Between a robot's vertical saddle and the carriage of its horizontal arm sits one joining piece, which lets the complete arm be bolted on from the front; 300 are needed a year. With its centre as datum, x along the arm and y up, the saddle has M5 threads at x ±18 and ±54, y ±59 mm and 5 mm dowels that stand 6 mm proud at x ±40, y 0, while the carriage, which reaches y ±53 mm, has M5 threads at x ±14 and ±42, y ±47.5 mm and like dowels at x 0, y ±47.5 mm. Weight puts 51 N m about the plate's normal and 120 N downward on it, and two cables with connectors of 7 × 7 and 10 × 6 mm must pass through at x −28, y −47.5 mm, with an earth wire ending here too. For the connectors and the wire's lug, the saddle's face has a pocket 7.5 mm deep from x −58 to 33 and y −53 to −7 mm.

Two hole patterns on opposite faces call for a flat plate. I mill it from 6061 on both faces and anodise it: 186 × 132 mm and 10 mm thick.

The carriage's eight screws go in from the saddle's side before the arm is hung. The saddle's eight go in from the arm's side, where their heads at ±59 mm stay clear of the carriage. All heads sink 5.3 mm deep, so both faces stay flat.

The moment acts in the plate's plane, where a plate is stiffest. If the saddle's dowels took it alone, each would bear 51 / 0.08 = 640 N, or 21 MPa over 5 × 6 mm. Of each dowel pair, one has a round hole and the other a slot that points at it. This sets the angle without matching the hole distance.

A 14 × 10 mm window lets the connectors through one after the other, and fits between two screw heads. An M3 thread on the saddle's side takes the earth lug, which stands in the saddle's pocket on a toothed washer that bites through the anodising. This thread and the faces that bear on the saddle and the carriage are masked from anodising, so that the earth reaches both.

CAD program (FreeCAD, mm):

```python
"""Arm adapter. From the plate's centre x runs along the arm and y up; z runs from the carriage's face at 0 to the face on the saddle, here called the table. UP and DOWN are ways along z."""

import FreeCAD as App
import Part
from FreeCAD import Vector

UP = Vector(0, 0, 1)
DOWN = Vector(0, 0, -1)
SIDES = (-1, 1)
PITCH = {2: 0.4, 2.5: 0.45, 3: 0.5, 4: 0.7, 5: 0.8, 6: 1, 8: 1.25, 12: 1, 20: 1.5, 23: 1}
CLEARANCE = {2: 2.4, 2.5: 2.7, 3: 3.4, 4: 4.5, 5: 5.5, 6: 6.6, 8: 9}
COUNTERBORE = {2: 4.2, 2.5: 5, 3: 6, 4: 7.5, 5: 9.5, 6: 11, 8: 14}
CUTTER_R = 3.2  # inside corners of milled outlines
CROSSING_W, CROSSING_OUT = 14, 4  # open cable way in a wing, to beyond its middle
JUNCTION_EARTH = (30, -16)
EARTH_DEEP = 6.5

# The column's carriage
carriage_l = 132

# The wings of the arm's carriage
wing = (42, 53)
wing_screw = 5
wing_holes = (14, 42)
wing_dowel = 0
crossing_x = -28
wing_y = sum(wing) / 2

ADAPTER_T = 10
ADAPTER_L = 186
ADAPTER_PITCH, ADAPTER_ROWS = 36, 118
ADAPTER_DOWELS = 80
PLATE_R = 1
DOWEL_L = {4: 8, 5: 12, 6: 16}
SLOT_TRAVEL, SLOT_PLAY, DOWEL_SPARE = 1, 0.02, 0.5  # a dowel's room along its slot, across it and beyond its end


def rectangle(x0, x1, y0, y1, radius):
    """A block as thick as the adapter, with its upright edges rounded."""
    box = Part.makeBox(x1 - x0, y1 - y0, ADAPTER_T, Vector(x0, y0, 0))
    return box.makeFillet(radius, [e for e in box.Edges if e.BoundBox.ZLength > ADAPTER_T / 2])


def hole(diameter, out, point, depth):
    """A hole that starts at the point, on a face that looks along out."""
    return Part.makeCylinder(diameter / 2, depth, point, -out)


def clear_hole(size, out, point):
    """A counterbored screw hole through the plate."""
    return [hole(CLEARANCE[size], out, point, ADAPTER_T),
            hole(COUNTERBORE[size], out, point, head_room(size))]


def slot(size, out, point, depth, along):
    """A slot for a dowel; along is the way it runs."""
    r = (size + SLOT_PLAY) / 2
    a = point - along * (SLOT_TRAVEL / 2)
    b = point + along * (SLOT_TRAVEL / 2)
    side = out.cross(along) * r
    outline = Part.Wire([
        Part.LineSegment(a - side, b - side).toShape(),
        Part.Arc(b - side, b + along * r, b + side).toShape(),
        Part.LineSegment(b + side, a + side).toShape(),
        Part.Arc(a + side, a - along * r, a - side).toShape(),
    ])
    return Part.Face(outline).extrude(out * -depth)


def hole_and_slot(size, out, points, through=0):
    """Takes two dowels that stand in another piece: one locates in a reamed hole, the other clocks in a slot, which takes up the error in their distance.
    Both are blind, unless through gives the thickness."""
    first, second = points
    depth = through or DOWEL_L[size] / 2 + DOWEL_SPARE
    along = (second - first).normalize()
    return [hole(size, out, first, depth), slot(size, out, second, depth, along)]


def head_room(size):
    return size + 0.3


def wing_points(z):
    return [Vector(a * x, s * wing_y, z) for s in SIDES for a in SIDES for x in wing_holes]


def wing_dowels(z):
    return [Vector(wing_dowel, s * wing_y, z) for s in SIDES]


def adapter_points():
    """Two rows of four screws, above and below the arm: (along the arm, up)."""
    return [(k * ADAPTER_PITCH, s * ADAPTER_ROWS / 2) for s in SIDES for k in (-1.5, -0.5, 0.5, 1.5)]


plate = rectangle(-ADAPTER_L / 2, ADAPTER_L / 2, -carriage_l / 2, carriage_l / 2, PLATE_R)

# The window passes the arm's two plugs, one after the other.
window = rectangle(crossing_x - CROSSING_W / 2, crossing_x + CROSSING_W / 2,
                   -wing_y - CROSSING_OUT, -wing_y + CROSSING_OUT + 2, CUTTER_R)
plate = plate.cut(window)

# The holes by which the plate sits on the carriage's wings
holes = []
for point in wing_points(ADAPTER_T):
    holes += clear_hole(wing_screw, UP, point)
holes += hole_and_slot(wing_screw, UP, wing_dowels(ADAPTER_T), through=ADAPTER_T)

# Table
holes += hole_and_slot(5, UP, [Vector(s * ADAPTER_DOWELS / 2, 0, ADAPTER_T) for s in SIDES])
for along, up in adapter_points():
    holes += clear_hole(5, DOWN, Vector(along, up, 0))

# Earth: an M3 thread and its core hole
earth = Vector(-JUNCTION_EARTH[1], -JUNCTION_EARTH[0], ADAPTER_T)
holes.append(hole(3 - PITCH[3], UP, earth, EARTH_DEEP + 2.5 * PITCH[3]))
holes.append(hole(3, UP, earth, EARTH_DEEP))

for cutter in holes:
    plate = plate.cut(cutter)

result = plate.removeSplitter()
Part.show(result)
```
